This part holds a toy's solar panel and tilts it by hand. Points are (tailward, up) in mm from the hinge axis, on the toy's centre plane.
- Hinge: two body bosses with 3.15 mm bores, 6.2 to 8.9 mm either side of the plane, with 0.3 mm lead-ins at their mouths. They stand in a hump, whose rear face rises from (5, -6.8), leaning 20° forward, and is open between them.
- Panel: 38 x 24 x 2 mm, on 1 mm foam tape. Two leads leave its underside near the hinge, and the 6 mm motor on them must pass through.
- Lowered 17° below level, the part rests on the body's back, which falls from (5, -6.8) to (41, -13.3).
- Raised 35°, it stops against the body at (3.5, -6.6).
- Clicks: a sprung leaf right of the plane curves round the hinge at 8.35 mm radius. Three bead crests stand 8.0 mm from the axis, 20° and 4° forward and 12.5° tailward of straight down.
- Load: 10 N upward, 50 mm from the hinge, when raised.
- Tools have no side cores. 100,000 a year.

The load settles the hinge end. 10 N at 50 mm, held by a stop about 7.4 mm from the axis, makes 68 N, or 34 N on each pin. A 3 mm pin loaded 1.45 mm from its root sees 34 × 1.45 / 2.65 = 19 MPa, about half of what ABS bears. So the pins are stout and reach only 2.7 mm. The stop is a lug as wide as the 12 mm barrel.

A nose under the lug reaches 8.3 mm from the axis. It clears the leaf by 0.05 mm at each setting and pushes it 0.3 mm aside at each bead.

The recess is 38.8 x 24.7 mm. A window 11.5 x 13.6 mm in its floor passes the motor and leads. It weakens the deck where bending is high, so a 2.4 mm wide spar runs along each side and its front corners are cut across.

The part is injection moulded in ABS, parted through the hinge pins, so they need no side cores.

The model, in FreeCAD:

```python
"""Panel carrier, drawn level: X is u, tailward from the hinge axis, and Z is h, up from it."""

import math
import FreeCAD as App
import Part
from FreeCAD import Vector

WALL = 1.2
DRAFT = 1.0
TAPER = math.tan(math.radians(DRAFT))
LEAD_IN = 0.3
HINGE_PIN_D, HINGE_PIN_OUT = 3, 8.7  # short and stout, for the load at the stop
BARREL_D, BARREL_OUT = 4.5, 6
NECK_U, NECK_TOP = 4.4, 1.9
CHEEK_W = 3  # along its two edges the neck is as deep as the spars, and ties them to the stop lug
STOP_BACK = [(2.2, 0), (-0.7, -6.6), (-0.87, -7.4)]  # a lug as wide as the barrel ends the lift on both shells, in line with the back's wall
NOSE, NOSE_R, NOSE_W, NOSE_OUT = (-1.5, -7.6), 0.55, 3, 1.8  # a nose under the lug clicks over the beads of a leaf in the right shell
DECK_FRONT, DECK_REAR, DECK_TOP, DECK_UNDER = (3.2, 14.6), (47.6, 13.5), 1.4, -1.2  # (u, half width)
SKIRT_FRONT, SKIRT_REAR = (6, 18.2, -5.0), (51, 15.1, -2.1)  # (u, half width, h)
SKIRT_FLARE, SKIRT_REAR_FLARE = 32, 48
RECESS_U, RECESS_L, RECESS_W, RECESS_FLOOR = 6, 38.8, 24.7, -0.1
WINDOW_L, WINDOW_W = 11.5, 13.6
WINDOW_CORNER = 4.4
SPAR_W, SPAR_DEPTH, SPAR_FRONT, SPAR_END = 2.4, 2.4, 4.2, 36  # a frame under the deck carries the hinge's load round the window


def outline(corners, h):
    """A closed wire at height h through (x, y, corner radius) points."""
    points = [Vector(x, y, h) for x, y, _ in corners]
    bends = []
    for i, (_, _, r) in enumerate(corners):
        p = points[i]
        if not r:
            bends.append((p, p, p))
            continue
        a = (points[i - 1] - p).normalize()
        b = (points[(i + 1) % len(points)] - p).normalize()
        half = a.getAngle(b) / 2
        reach = r / math.tan(half)
        middle = p + (a + b).normalize() * (r / math.sin(half) - r)
        bends.append((p + a * reach, middle, p + b * reach))
    edges = []
    for i, (start, middle, end) in enumerate(bends):
        edges.append(Part.LineSegment(bends[i - 1][2], start).toShape())
        if corners[i][2]:
            edges.append(Part.Arc(start, middle, end).toShape())
    return Part.Wire(edges)


def slab(profile, half_width):
    """A prism through (x, z) points, half_width to each side of the middle."""
    points = [Vector(x, -half_width, z) for x, z in profile]
    return Part.Face(Part.makePolygon(points + points[:1])).extrude(Vector(0, 2 * half_width, 0))


def turned(*profile):
    """A solid of revolution about Z through (r, z) points."""
    points = [Vector(r, 0, z) for r, z in profile]
    return Part.Face(Part.makePolygon(points + points[:1])).revolve(Vector(0, 0, 0), Vector(0, 0, 1), 360)


def rib(length, width, tip, root):
    """A rib or blade, length by width at its tip, with draft to its root."""
    sections = []
    for h in (root, tip):
        x = length / 2 + abs(h - tip) * TAPER
        y = width / 2 + abs(h - tip) * TAPER
        sections.append(outline([(-x, -y, 0), (x, -y, 0), (x, y, 0), (-x, y, 0)], h))
    return Part.makeLoft(sections, True, True)


def deck(inset, front, top):
    """The carrier's flared body, or the room inside it."""
    low, slope = SKIRT_FRONT[2] - 1, (DECK_FRONT[1] - DECK_REAR[1]) / (DECK_REAR[0] - DECK_FRONT[0])
    sections = []
    for h in (top, low):
        side, rear = ((DECK_TOP - h) * math.tan(math.radians(a)) - inset / math.cos(math.radians(a)) for a in (SKIRT_FLARE, SKIRT_REAR_FLARE))
        (u0, y0), (u1, y1) = [(u, DECK_FRONT[1] + side - slope * (u - DECK_FRONT[0])) for u in (front, DECK_REAR[0] + rear)]
        sections.append(outline([(u0, -y0, 0), (u1, -y1, 1), (u1, y1, 1), (u0, y0, 0)], h))
    return Part.makeLoft(sections, True, True)


def under_carrier(reach):
    """All that lies under the deck's front edge and the skirts' lower edge."""
    (u0, _, h0), (u1, _, h1) = SKIRT_FRONT, SKIRT_REAR
    return slab(
        [(-reach, 0), (-reach, -reach), (u1 + reach, -reach), (u1 + reach, h1), (u1, h1), (u0, h0), (DECK_FRONT[0], 0)],
        DECK_FRONT[1] + reach,
    )


def window(length, top):
    """The opening for the leads, or the room between the spars that continues it."""
    sections = []
    for h in (top, DECK_UNDER - SPAR_DEPTH):
        grow = (top - h) * TAPER
        x0, x1 = RECESS_U + 0.2 - grow, RECESS_U + 0.2 + length + grow
        y = WINDOW_W / 2 + grow
        c = WINDOW_CORNER + grow * (2 - math.sqrt(2))  # keeps the draft on the slanting walls too
        r = 1.5 + grow
        sections.append(outline([(x0 + c, -y, r), (x1, -y, r), (x1, y, r), (x0 + c, y, r), (x0, y - c, r), (x0, c - y, r)], h))
    return Part.makeLoft(sections, True, True)


def carrier_room():
    """The hollow under the deck, and the window for the leads."""
    room = deck(WALL, 0, 0)
    room = room.cut(Part.makeBox(2 * RECESS_L, 2 * RECESS_W, DECK_TOP, Vector(RECESS_U - WALL, -RECESS_W, DECK_UNDER)))  # the recess's floor
    room = room.cut(spar_frame())
    return room.fuse(window(WINDOW_L, RECESS_FLOOR)).removeSplitter()


def spar_frame():
    """A beam before the window, and a spar along each side of it that runs out toward the tail"""
    low = DECK_UNDER - SPAR_DEPTH
    frame = slab(
        [(SPAR_FRONT, 0), (SPAR_FRONT, DECK_UNDER), (RECESS_U, low), (RECESS_U + WINDOW_L / 2, low), (SPAR_END, DECK_UNDER), (SPAR_END, 0)],
        WINDOW_W / 2 + SPAR_W,
    )
    return frame.cut(window(SPAR_END, DECK_UNDER))


def barrel():
    """The hinge's barrel, and the neck that joins it to the deck"""
    r, y = BARREL_D / 2, -BARREL_OUT
    top = Vector(math.sqrt(r**2 - NECK_TOP**2), y, NECK_TOP)
    bottom = Vector(math.sqrt(r**2 - DECK_UNDER**2), y, DECK_UNDER)
    neck = Part.makePolygon([
        bottom,
        Vector(RECESS_U - WALL, y, DECK_UNDER),
        Vector(RECESS_U - WALL, y, 0),
        Vector(NECK_U, y, 0),
        Vector(NECK_U, y, NECK_TOP),
        top,
    ])
    profile = Part.Wire([Part.Arc(top, Vector(-r, y, 0), bottom).toShape()] + neck.Edges)
    return Part.Face(profile).extrude(Vector(0, 2 * BARREL_OUT, 0))


def hinge_pin():
    """Its flared root lies in the lead-in of the shell's bore"""
    r = HINGE_PIN_D / 2
    return turned((0, BARREL_OUT), (r + LEAD_IN, BARREL_OUT), (r, BARREL_OUT + LEAD_IN), (r, HINGE_PIN_OUT - LEAD_IN), (r - LEAD_IN, HINGE_PIN_OUT), (0, HINGE_PIN_OUT))


def stop_lug():
    """Hangs under the whole barrel; its tip meets the foot of the hump's wall from inside"""
    tip = STOP_BACK[-1][1]
    lean, tip_lean = (0.05 - h * TAPER for h in (0, tip))
    lug = slab([(lean - BARREL_D / 2, 0), *STOP_BACK, (tip_lean - BARREL_D / 2, tip)], BARREL_OUT)
    y, tip_y = BARREL_OUT - lean, BARREL_OUT - tip_lean
    points = [Vector(-BARREL_D, *p) for p in ((-y, 0), (-tip_y, tip), (tip_y, tip), (y, 0), (-y, 0))]
    return lug.common(Part.Face(Part.makePolygon(points)).extrude(Vector(2 * BARREL_D, 0, 0)))


def detent_nose():
    """Stands out from the stop lug's end; its rounded tip lies between the leaf's beads"""
    tip = NOSE[1] - NOSE_R
    nose = rib(2 * NOSE_R + 0.02, NOSE_W, tip, NOSE[1] + 1)
    nose = nose.makeFillet(NOSE_R, [e for e in nose.Edges if e.CenterOfMass.z < tip + 0.01])
    return nose.translated(Vector(NOSE[0], NOSE_OUT - NOSE_W / 2, 0))


(u0, y0, h0), (u1, y1, _) = SKIRT_FRONT, SKIRT_REAR
carrier = deck(0, DECK_FRONT[0], DECK_TOP)
plan = outline([(0, -y0, 0), (u0, -y0, 0), (u1, -y1, 1.2), (u1, y1, 1.2), (u0, y0, 0), (0, y0, 0)], h0)
carrier = carrier.common(Part.Face(plan).extrude(Vector(0, 0, DECK_TOP - h0 + 1)))  # leaves a land round the skirts' edge
carrier = carrier.cut(under_carrier(10))
carrier = carrier.cut(carrier_room())

recess = outline(
    [
        (RECESS_U, -RECESS_W / 2, 0.8),
        (RECESS_U + RECESS_L, -RECESS_W / 2, 0.8),
        (RECESS_U + RECESS_L, RECESS_W / 2, 0.8),
        (RECESS_U, RECESS_W / 2, 0.8),
    ],
    RECESS_FLOOR,
)
carrier = carrier.cut(Part.Face(recess).extrude(Vector(0, 0, DECK_TOP - RECESS_FLOOR))).removeSplitter()

parts = [barrel()]
for side in (-1, 1):
    cheek = rib(RECESS_U, CHEEK_W, DECK_UNDER - SPAR_DEPTH, -0.5)
    parts.append(cheek.translated(Vector(RECESS_U / 2, side * (BARREL_OUT - CHEEK_W / 2 - 0.15), 0)))
for angle in (90, -90):
    parts.append(hinge_pin().rotated(Vector(0, 0, 0), Vector(1, 0, 0), angle))
parts += [stop_lug(), detent_nose()]
for part in parts:
    carrier = carrier.fuse(part).removeSplitter()

result = carrier
Part.show(result)
```
